- Input wheel of a hollow gearbox in a robot's base.
- It sits on the gearbox's input sleeve. Datum: the sleeve's flange face, 88 mm across, with six M6 threads on a 74 mm circle. A spigot 57.94 mm across stands 6 mm out of that face. A cable tube runs through the sleeve.
- Driven by a pinion of 21 teeth, module 2, pressure angle 20°, its axis 92 mm away. The pinion's teeth cover −1 to 17 mm from the datum.
- Peak torque at this wheel 68 N m, up to 1,480 rpm, reversing.
- Room: 170 mm across, with a fixed floor 19 mm from the datum.
- Grease all round; 1,500 needed yearly.

The centre distance asks for 92 teeth in all, so this wheel has 71 and measures 146 mm over the tips. I make it 16 mm wide, 1 mm inside the pinion's teeth at each end, which leaves 3 mm to the floor. An M6 head on top would strike it, so the six screws are sunk 6.5 mm into 11 mm counterbores, with 9.5 mm of metal under them.

The 58 mm bore centres on the spigot with 0.06 mm of play, and friction under the screws carries the torque: 68 / 0.037 = 1.8 kN shared by six.

A plain disc without hub or web is quick to turn and keeps its shape better in the quench. It is 16MnCr5, hobbed and case-hardened, with the bore ground afterwards. The teeth stay as hardened, so they are hobbed 0.1 mm thin to leave room for growth.

The model, in CadQuery:

```python
"""J1 centre gear."""

import math
import cadquery as cq


def polar(r, angle):
    return r * math.cos(math.radians(angle)), r * math.sin(math.radians(angle))


# M6 screws
CLEAR = 6.6
COUNTERBORE = 11
SCREW = 6
SUNK = 0.5

PILOT = 58
PCD = 74
EDGE = 0.5

MODULE = 2
TEETH = 71
WIDTH = 16
BACKLASH = 0.1  # what the gear is hobbed thin, since its teeth grow in the quench and are not ground
PRESSURE_ANGLE = math.radians(20)


def tip_d(module, teeth):
    return module * (teeth + 2)


def gap_angle(module, teeth, backlash, r):
    """Half the angle of an involute gap at a radius."""
    pitch, involute = module * teeth / 2, lambda a: math.tan(a) - a
    return math.degrees(
        (math.pi * module / 2 + backlash) / (2 * pitch)
        - involute(PRESSURE_ANGLE)
        + involute(math.acos(min(pitch * math.cos(PRESSURE_ANGLE) / r, 1)))
    )


def tooth_gap(module, teeth, width):
    """The cutter for one involute gap, centred on +x."""
    pitch = module * teeth / 2
    root, top = pitch - 1.25 * module, pitch + 1.3 * module
    radii = [root + (top - root) * k / 4 for k in range(5)]
    left, right = [
        [polar(r, side * gap_angle(module, teeth, BACKLASH, r)) for r in radii]
        for side in (1, -1)
    ]
    return (
        cq.Workplane("XY")
        .spline(left)
        .lineTo(*right[-1])
        .spline(right[::-1])
        .close()
        .extrude(width)
        .val()
    )


blank = (
    cq.Workplane("XY")
    .circle(tip_d(MODULE, TEETH) / 2)
    .circle(PILOT / 2)
    .extrude(WIDTH)
    .edges("%CIRCLE")
    .chamfer(EDGE)
    .faces(">Z")
    .workplane(origin=(0, 0, 0))
    .polarArray(PCD / 2, 0, 360, 6)
    .cboreHole(CLEAR, COUNTERBORE, SCREW + SUNK)
)

gap = tooth_gap(MODULE, TEETH, WIDTH)
gaps = (
    cq.Workplane("XY")
    .polarArray(0, 180 / TEETH, 360, TEETH)
    .eachpoint(lambda loc: gap.moved(loc))
)

result = blank.cut(gaps)
```
